- Grips one end of a 5 x 20 mm fuse and carries its current to a circuit board. Datum: the clip's centre on a plastic deck; the fuse's middle is 7.5 mm inward.
- Fuse: cap 5.2 mm in diameter and 5 mm long, axis about 6 mm above the deck. It comes out upward by hand, must not shake out, and may wander 1.5 mm either way along its axis at most.
- Deck: 2 mm thick, 4 mm above the board. Slots 3.5 mm wide begin 3.55 mm inward and outward of the datum, with edges recessed 0.6 mm.
- Board: 2.3 mm plated hole 3.75 mm inward. Tails end 3.4 mm below the board's top face.
- Half-wave current: 2.1 A rms steady, 3.5 A for 10 s.
- Resin later fills the space under the deck.
- 40,000 a year.

One part must spring, conduct and solder, which calls for tinned phosphor bronze. Strip of 0.3 mm is formed in a die with slides.

With the fuse in, two jaws, 6 mm long, follow the cap from 32 degrees below its middle to 25 degrees above. The fuse has to spread each by about 0.5 mm more to get out, so vibration won't free it. Lips, flared 31 degrees while the clip is empty, guide it in.

Jaws formed to the cap's own place would only lie on it and not press: the fuse would rattle and its contacts heat. So the lower bend of each jaw turns 3.6 degrees further, which closes the free shape, drawn here, by 0.3 mm a jaw, measured at the height of the fuse's axis. The cap springs the jaws out until they lie round it, and each presses on it with about 3 N.

A strap, 3.4 mm wide, goes down from each end of the floor, so pulling the fuse doesn't tip the clip. Barbs hold both in the deck. The inner strap narrows to a 2 mm tail for the board; the outer one ends in the resin. The tail's 0.6 mm² carries 3.5 / 0.6 = 5.8 A/mm² for the short peak.

The middle of the outer strap is bent up instead, as an end stop 3.6 mm from the centre. With a stop at each end, the fuse can move 1.1 mm either way.

The part in CadQuery (millimetres):

```python
"""Fuse clip."""

from math import copysign, cos, radians, sin
import cadquery as cq


def sind(angle):
    return sin(radians(angle))


def cosd(angle):
    return cos(radians(angle))


BARB, BARB_L = 0.2, 0.8  # on both edges of a leg; they bite into the ends of its slot
TAIL = 3.4  # solder tails, below the board's top
CAP_D = 5.2
FUSE_BASE = (9, 24, 4)
CLIP_T, CLIP_L, CLIP_R, CLIP_PITCH = 0.3, 6, 0.9, 15
CLIP_LEG, CLIP_LAND, CLIP_LIP = 1.8, 0.4, 0.9
LEAN, SEAT, WRAP, FLARE = 22, 32, 25, 35  # degrees: the leg leans in, the jaw wraps under and over, the lip opens
PRELOAD = 3.6  # degrees that a free jaw leans further in: 0.3 mm at the fuse's axis, so that it presses on the cap
CLIP_FLOOR = (CAP_D / 2 * cosd(SEAT) - CLIP_LAND * sind(SEAT) - (CLIP_R + CLIP_T) * (cosd(LEAN) - cosd(SEAT))
              + CLIP_LEG * sind(LEAN) - CLIP_R * cosd(LEAN))  # half width, so that the jaws lie on the cap once it has sprung them out
JAW_FOLDS = [CLIP_FLOOR, (90 + LEAN + PRELOAD, CLIP_R), CLIP_LEG, (-LEAN - SEAT, CLIP_R), CLIP_LAND,
             (SEAT + WRAP, CAP_D / 2), CLIP_LAND, (-WRAP - FLARE, CLIP_R), CLIP_LIP]
STRAP_W, STRAP_R, STRAP_BARB, CLIP_TAIL, STOP_W, STOP_SLIT = 3.4, 0.6, 1.1, 2, 1.2, 0.3
STRAPS_APART = CLIP_L + 2 * STRAP_R + CLIP_T
STOP_FOLDS = [CLIP_L / 2, (90, STRAP_R), 3.8]
ANCHOR_FOLDS = [CLIP_L / 2, (-90, STRAP_R), 2.6]
TAIL_FOLDS = [CLIP_L / 2, (90, STRAP_R), FUSE_BASE[2] + TAIL - STRAP_R]


def pair(pitch):
    return [(-pitch / 2, 0), (pitch / 2, 0)]


def strip(plane, start, heading, folds, thickness):
    """Section of a bent strip. Its middle line runs through flats and bends (angle to the left, inside radius)."""
    def beside(station, offset):
        x, y, way = station
        return x - offset * sind(way), y + offset * cosd(way)

    ends, middles = [(*start, heading)], []  # stations: x, y, heading
    for fold in folds:
        x, y, way = ends[-1]
        if isinstance(fold, tuple):
            angle, radius = fold
            reach = copysign(radius + thickness / 2, angle)
            centre = (*beside(ends[-1], reach), way)
            middle, end = [(*beside((*centre[:2], way + turn), -reach), way + turn) for turn in (angle / 2, angle)]
        else:
            middle, end = None, (x + fold * cosd(way), y + fold * sind(way), way)
        middles.append(middle)
        ends.append(end)

    half = thickness / 2
    section = cq.Workplane(plane).moveTo(*beside(ends[0], half))
    there = list(zip(middles, ends[1:]))
    back = list(zip(middles[::-1], ends[-2::-1]))
    for offset, run in ((half, there), (-half, back)):
        if run is back:
            section = section.lineTo(*beside(ends[-1], offset))
        for middle, end in run:
            if middle:
                section = section.threePointArc(beside(middle, offset), beside(end, offset))
            else:
                section = section.lineTo(*beside(end, offset))
    return section.close()


jaw = strip("XZ", (0, CLIP_T / 2), 0, JAW_FOLDS, CLIP_T).extrude(CLIP_L / 2, both=True)
clip = jaw.union(jaw.mirror("YZ"))
for heading, folds in ((0, ANCHOR_FOLDS), (180, TAIL_FOLDS)):
    clip = clip.union(strip("YZ", (0, CLIP_T / 2), heading, folds, CLIP_T).extrude(STRAP_W / 2, both=True))

# both barbs of each leg
for y, _ in pair(STRAPS_APART):
    clip = clip.union(
        cq.Workplane("XZ", origin=(0, y, -STRAP_BARB))
        .polyline([(-STRAP_W / 2 - BARB, 0), (-STRAP_W / 2, -BARB_L), (STRAP_W / 2, -BARB_L), (STRAP_W / 2 + BARB, 0)])
        .close()
        .extrude(CLIP_T / 2, both=True)
    )

# solder tail
clip = clip.cut(
    cq.Workplane("XY", origin=(0, 0, -FUSE_BASE[2]))
    .pushPoints(pair(STRAP_W + CLIP_TAIL))
    .rect(STRAP_W, CLIP_PITCH)
    .extrude(-TAIL)
)

# the middle of the outer strap is bent up instead, as the end stop
clip = clip.cut(
    cq.Workplane("XY", origin=(0, CLIP_L, CLIP_T))
    .rect(STOP_W + 2 * STOP_SLIT, CLIP_L)
    .extrude(-FUSE_BASE[2])
)
clip = clip.union(strip("YZ", (0, CLIP_T / 2), 0, STOP_FOLDS, CLIP_T).extrude(STOP_W / 2, both=True))

result = clip
```
